Where the right mast of a plastering machine leaves the lid of its climbing box, this part keeps mortar lumps over about 4 mm from following it in, and carries a trip arm and limits its swing. With x from the machine's middle and y from the mast's centre, the mast is 60 × 80 at x 355 with a 20 mm rack at x 340 reaching y −60, and M5 threads under the lid lie at x 304 and 428, y ±58. The arm pivots 25 mm above the lid at x 420, y 3, in two 12 mm blocks centred at x 398.3 and 441.7, tapped M5 from below at y −12.5 and 18.5; its tail, 6 mm thick and 18 mm wide, hangs down through the lid and swings 20.5 degrees each way, pressed to its raised end with 3 N m. A grease housing begins at y −72, its 20 mm wide felt reaches on over the lid to the rack's teeth at y −60, and the lid ends at x 450; 300 a year.

One flat plate can do all three jobs if its cut-outs are accurate, so it is laser cut from 6 mm S235. The opening leaves 1 mm along the mast's flat faces and beside the rack, and up to 3.9 mm at the mast's rounded corners. It runs out at the front edge, so it doesn't close in front of the teeth; the felt fills that gap, with 1 mm to spare on each side.

The arm's stops are the ends of its slot. At the lid's level, 25 mm below the pivot, the tail's edge reaches 25 × tan 20.5° + 9 / cos 20.5° = 19 mm each way, so the slot is 37.9 mm long. The spring presses there with only about 100 N. The slot is 9 mm wide, 1.5 mm clear on each side of the tail.

The blocks are screwed from below, and the heads must not stand on the lid. Their countersinks take 2.9 mm of the 6 mm and leave 3.1 mm under load. At 157 × 140 mm the plate ends 2 mm short of the grease housing.

The part in build123d (millimetres):

```python
"""Right mast plate. Scrapes the mast and carries a trip arm; the ends of its slot are the arm's stops.

The origin lies on the lid's top at the mast's centre, which is x 355 from the machine's middle.
"""

import math
from build123d import *

SIDES = (-1, 1)  # left, right
RIGHT = (1, 0, 0)
UP = (0, 0, 1)
CLEAR = {3: 3.4, 4: 4.5, 5: 5.5, 6: 6.6, 8: 9, 10: 11, 12: 13, 14: 15.5, 16: 17}  # clearance holes, ISO 273
END_PLAY = 0.2
MAST_X = 355
MAST_W = 60
MAST_D = 80
RACK = 20
RACK_X = 340
LID_Z = 450
MAST_PLATE_X, MAST_PLATE_Y, MAST_PLATE_T = (292, 449), 70, 6
MAST_PLATE_SCREWS = [(x, y) for x in (304, 428) for y in (-58, 58)]
ARM_X = 420
ARM_PIVOT = (3, 475)
ARM_RISE = 41
HUB = 25
ARM_BLOCK, ARM_BLOCK_SCREW = (44, 37, 12), 15.5
BUSH_FLANGE = (24, 3)
ARM_BLOCK_IN = HUB / 2 + END_PLAY + BUSH_FLANGE[1]
ARM_BLOCK_OUT = ARM_BLOCK_IN + ARM_BLOCK[2]
TAIL_W = 18
TAIL_T = 6


def level(z=0, origin=Vector()):
    return Plane(Vector(0, 0, z) - origin, RIGHT, UP)


def grid(size, centre=(0, 0)):
    return [(centre[0] + i * size[0] / 2, centre[1] + k * size[1] / 2) for i in SIDES for k in SIDES]


def outline(plane, *corners):
    """A polygon; a third number rounds that corner."""
    with BuildSketch(plane) as shape:
        Polygon(*[corner[:2] for corner in corners], align=None)
        for u, v, *radius in corners:
            if radius:
                fillet(shape.vertices().sort_by_distance((u, v, 0))[0], radius[0])
    return shape.sketch


def patch(plane, us, vs, *radius):
    """A rectangle between two pairs of limits."""
    return outline(plane, *[(us[i], vs[k], *radius) for i, k in ((0, 0), (1, 0), (1, 1), (0, 1))])


def span(size, middle=0):
    return middle - size / 2, middle + size / 2


def discs(plane, centres, d):
    with BuildSketch(plane) as shape:
        with Locations(*centres):
            Circle(d / 2)
    return shape.sketch


def cut(sketch, depth):
    """Sinks a sketch into the piece that is being built."""
    extrude(sketch, amount=-depth, mode=Mode.SUBTRACT)


def holes(plane, centres, d, depth):
    cut(discs(plane, centres, d), depth)


def tail_reach(z):
    """How far from the arm's pivot the edge of its tail swings at a height."""
    lean = math.radians(ARM_RISE / 2)
    return (ARM_PIVOT[1] - z) * math.tan(lean) + TAIL_W / 2 / math.cos(lean)


def mast_opening(plane, play, reach, s=1):
    """Round the mast and the rack on side s."""
    (x0, x1), y, rack = span(s * (MAST_W + 2 * play), s * MAST_X), MAST_D / 2 + play, span(s * (RACK + 2 * play), s * RACK_X)
    return outline(plane, (x0, -y), (rack[0], -y), (rack[0], -reach), (rack[1], -reach), (rack[1], -y), (x1, -y), (x1, y), (x0, y))


ON_MAST = Vector(MAST_X, 0, 0)
ARM_BLOCK_SCREWS = grid((ARM_BLOCK_IN + ARM_BLOCK_OUT, 2 * ARM_BLOCK_SCREW), (ARM_X, ARM_PIVOT[0]))

top, stops = level(MAST_PLATE_T, ON_MAST), 2 * tail_reach(LID_Z)
with BuildPart() as plate:
    extrude(patch(top, MAST_PLATE_X, span(2 * MAST_PLATE_Y), 14), amount=-MAST_PLATE_T)
    cut(mast_opening(top, 1, MAST_PLATE_Y), MAST_PLATE_T)
    cut(patch(top, span(TAIL_T + 3, ARM_X), span(stops, ARM_PIVOT[0])), MAST_PLATE_T)
    holes(top, MAST_PLATE_SCREWS, CLEAR[5], MAST_PLATE_T)
    with Locations(*[Location((x - MAST_X, y, 0), (180, 0, 0)) for x, y in ARM_BLOCK_SCREWS]):
        CounterSinkHole(CLEAR[5] / 2, 11.2 / 2, counter_sink_angle=90)  # ISO 10642

result = plate.part
```
